When a 10 kW power supply is overloaded or faulty, a thyristor module passes raw mains to the load at 43.5 A, and this part joins two of its poles so that the module's two thyristors conduct in turn. Each half-wave takes one thyristor, so the part carries 43.5 / √2 = 31 A. The poles are level faces, 13 mm across the module and 12 along it, with M5 threads 20 apart; on the same line, 20 before the first of them, a third pole holds a fuse tag 12.7 wide that can be at a different mains voltage. A cable lug is clamped on top at one pole, the air around is warm, and one per machine makes 4,000 a year.

Two level poles 20 apart need no more than a flat bar. It is blanked from 2 mm copper, pierced in the same tool, and tinned so that the faces under screw and lug stay clean in warm air.

The bar is 32 x 12, so it ends 6 beyond each screw, level with the ends of the poles. That leaves 20 - 6 - 6.35 = 7.6 mm to the fuse tag on the third pole. A longer end would only eat into this gap.

The narrowest section is beside a hole: (12 - 5.5) x 2 = 13 mm², which carries 31 A at 2.4 A/mm². The 5.5 holes give each M5 screw 0.25 of play all round, for the tolerance of the poles. Corners are rounded to 2.

The part in OpenSCAD (millimetres):

```openscad
// Bypass link.

$fn = 96;

CLEAR_M5 = 5.5;  // clearance hole
LINK_W = 12;
LINK_T = 2;
LINK_R = 2;
THYRISTOR_POLES = [-25, -5, 15];
eps = 0.01;

span = THYRISTOR_POLES[2] - THYRISTOR_POLES[1];

function across(pitch, at = [0, 0]) =
    [[at[0] - pitch / 2, at[1]], [at[0] + pitch / 2, at[1]]];

module holes(spots, d, depth) {
    for (p = spots)
        translate([p[0], p[1], -eps])
            cylinder(d = d, h = depth + 2 * eps);
}

module link() {
    difference() {
        linear_extrude(LINK_T)
            offset(r = LINK_R)
                square([span + LINK_W - 2 * LINK_R, LINK_W - 2 * LINK_R], center = true);
        holes(across(span), CLEAR_M5, LINK_T);
    }
}

link();
```
